- Holds two dry electrodes against the left side of the head, above a headset's hoop.
- Datum: centre of the hoop's hub; x forward, y outward, z up.
- Hub: a disc 14 mm in diameter, whose outer face lies at y 2.5. In it, 3 mm above the centre, is a round recess 5 mm wide and 2.4 mm deep. A 2.2 mm tapping screw comes through it from the head's side.
- Hoop: a band through the hub, 4.5 mm thick and 13 mm high there, with its middle at z −1. Its outer face lies at y 2.25 at the centre, and at about y 2.7 at 9 mm behind it.
- Electrodes: discs 18 mm in diameter and 1 mm thick, with pins toward the scalp.
- Rear electrode: centre of its back at −58.7, −9.6, 39.3, facing away from −0.24, 0.82, 0.52.
- Front electrode: centre of its back at 58, −29.8, 24.7, facing away from 0.75, 0.62, 0.22.
- Each should give at least 4 mm under 2 N, to follow different heads.
- Two leads, 0.45 mm thick, run from the electrodes to the hoop.
- Hair and sweat; 240 a year.

Two electrodes, one hub and a curved scalp between them call for a sprung band that follows the head. PA12 is tough and soft enough to be its own spring, and powder printing makes the twisted curve without a tool. The arm is then smoothed and painted.

The band is 3.5 mm thick throughout and 5 to 8 mm high. Over about 60 mm from hub to front dish, a rounded section of 6 × 3.5 mm, the mean there, less its lead groove, gives 3 × 1,700 × 12 / 60³ = 0.28 N per mm, so 2 N moves that electrode by about 7 mm. The higher rear band is stiffer, and is to be tested.

The ends widen into dishes of 34 and 25 mm, each with a shallow seat of 18.2 mm for its electrode. A groove along the inner face, 2.4 mm wide and 1.3 mm deep, keeps the leads out of the hair.

An 18 mm cap covers the hub. Its 4.8 mm spigot enters the recess and holds the screw, so no screw shows outside.

The model, in CadQuery:

```python
"""Left electrode arm. A hub, and two sprung arms that end in dishes.
The origin is the headset's; the centre of the hoop's hub lies at HUB."""

import math
import cadquery as cq

SEAT = 0.1  # round a bought part in a printed pocket, and for a bond line
TAPPER_PILOT = 1.7
HOOP_STATIONS = [(91, 0, 22, 5, 6, 0), (88, 22, 22, 5, 6, 0), (80, 43, 22, 5, 6, 0), (69, 60, 22, 5, 6, 0), (52, 69, 22, 5, 6.5, 0), (30, 74, 21, 4.5, 8, 0), (8, 76, 20, 4.5, 13, 0),
                 (-22, 76.5, 17, 4.5, 15, 0), (-48, 74, 14, 5, 23, 0), (-66, 70.5, 13, 5.5, 21, 0), (-75, 65.5, 13, 5, 16, 0)]
GROOVE_W = 2.4  # for the leads, along the inner face; they are potted flush in silicone, which is not drawn
HUB, HUB_D, HUB_HALF = (8, 76, 21), 18, 2.5
HUB_SCREW_Z = 24
SPIGOT_D = 4.8
SPIGOT_L = 2.4
ARM_STATIONS = [(-40, 71.5, 54.5, 3.5, 7, 22), (-24, 75.5, 45, 3.5, 7.5, 14), (-8, 78, 35, 3.5, 8, 6), (8, 79, 29.5, 3.5, 7, 0), (26, 75, 32, 3.5, 6, 4), (44, 66.5, 37.5, 3.5, 5.5, 10), (61, 54.5, 42.5, 3.5, 5, 16)]
DISHES = (((-51, 67.5, 61), (-0.24, 0.82, 0.52), 34), ((67, 47, 46), (0.75, 0.62, 0.22), 25))  # centre, outward, diameter
ELECTRODE_D = 18


def rod(d, start, end):
    way = cq.Vector(*end) - cq.Vector(*start)
    return cq.Solid.makeCylinder(d / 2, way.Length, cq.Vector(*start), way)


def running_length(points):
    """The distance along a chain of points, at each of them."""
    run = [0.0]
    for a, b in zip(points, points[1:]):
        run.append(run[-1] + math.dist(a, b))
    return run


def section(half, half_high, n=3):
    """The outline across x, about the origin. n: 2 is an ellipse, 6 nearly square."""
    edges, spans = [], 10
    for high in (half_high, -half_high):
        turns = [k * math.pi / 400 for k in range(401)]
        fine = [(0, half * math.copysign(abs(math.cos(t)) ** (2 / n), math.cos(t)), high * (abs(math.sin(t)) ** (2 / n) if 0 < k < 400 else 0)) for k, t in enumerate(turns)]
        run = running_length(fine)
        points = [fine[0]]
        for k in range(1, spans):
            s = run[-1] * k / spans
            i = max(j for j, r in enumerate(run) if r <= s)
            points.append(tuple(a + (b - a) * (s - run[i]) / (run[i + 1] - run[i]) for a, b in zip(fine[i], fine[i + 1])))
        points.append(fine[-1])
        ways = [cq.Vector(0, 0, math.copysign(run[-1] / spans, way * high)) for way in (1, -1)]
        edges.append(cq.Edge.makeSpline([cq.Vector(*p) for p in points], tangents=ways, parameters=list(range(spans + 1)), scale=False))
    return cq.Wire.assembleEdges(edges)


def ribbon(stations, inset=0.0):
    """A smooth band through stations; its section is a rounded bar."""
    spots = running_length([s[:3] for s in stations])
    path = cq.Edge.makeSpline([cq.Vector(*s[:3]) for s in stations], parameters=spots)
    wires = []
    for spot, (x, y, z, thick, high, lean) in zip(spots, stations):
        along = path.tangentAt(spot, mode="parameter")
        place = cq.Plane((x, y, z), along, cq.Vector(0, 0, 1) - along * along.z)
        turn = cq.Location(cq.Vector(0, 0, 0), cq.Vector(1, 0, 0), lean)
        wires.append(section(thick / 2 - inset, high / 2 - inset).moved(cq.Location(place) * turn))
    return cq.Solid.makeLoft(wires)


def mirrored(stations):
    """Both sides of a band that is given from its middle outward."""
    return [(s[0], -s[1], *s[2:]) for s in stations[:0:-1]] + list(stations)


def facing(centre, outward):
    """A place on the head whose z points to the scalp."""
    return cq.Location(cq.Plane(centre, normal=tuple(-c for c in outward)))


def lead_way(stations, depth):
    """Stations for a lead, or its groove, this far under the band's inner face."""
    out = []
    for k, (x, y, z, thick, _, lean) in enumerate(stations):
        a, b = stations[max(k - 1, 0)], stations[min(k + 1, len(stations) - 1)]
        inward = cq.Vector(b[1] - a[1], a[0] - b[0], 0).normalized()
        inward = inward if inward.dot(cq.Vector(x, y, 0)) < 0 else inward * -1
        inward = inward * math.cos(math.radians(lean)) - cq.Vector(0, 0, math.sin(math.radians(lean)))
        out.append((*(cq.Vector(x, y, z) + inward * (thick / 2 - depth)).toTuple(), 3, GROOVE_W, lean))
    return out


x, y, z = HUB
part = cq.Workplane(obj=ribbon(ARM_STATIONS))
cap = (
    cq.Workplane("XY", origin=(x, y + HUB_HALF, z))
    .polyline([(0, 0), (HUB_D / 2, 0), (HUB_D / 2, 2), (HUB_D / 2 - 2, 3.4), (0, 3.9)])
    .close()
    .revolve(360, (0, 0), (0, 1))
)
part = part.union(cap)

for centre, outward, d in DISHES:
    dish = (
        cq.Workplane("XZ")
        .lineTo(d / 2, 0)
        .lineTo(d / 2, -1.2)
        .threePointArc((d / 4, -3.7), (0, -4.5))
        .close()
        .revolve(360, (0, 0), (0, 1))
    )
    at = facing(centre, outward) * cq.Location(cq.Vector(0, 0, 1.8))
    part = part.union(dish.val().moved(at))
    part = part.cut(rod(ELECTRODE_D + 2 * SEAT, (0, 0, -0.5), (0, 0, 5)).moved(at))

part = (
    part.cut(ribbon(lead_way(ARM_STATIONS, -0.2)))
    .cut(rod(HUB_D - 3.6, (x, y - 5, z), (x, y + HUB_HALF, z)))
    .cut(ribbon(mirrored(HOOP_STATIONS), -0.2))
    .union(rod(SPIGOT_D, (x, y + HUB_HALF - SPIGOT_L, HUB_SCREW_Z), (x, y + HUB_HALF + 1, HUB_SCREW_Z)))
    .cut(rod(TAPPER_PILOT, (x, y, HUB_SCREW_Z), (x, y + HUB_HALF + 2.6, HUB_SCREW_Z)))
)

result = part
```
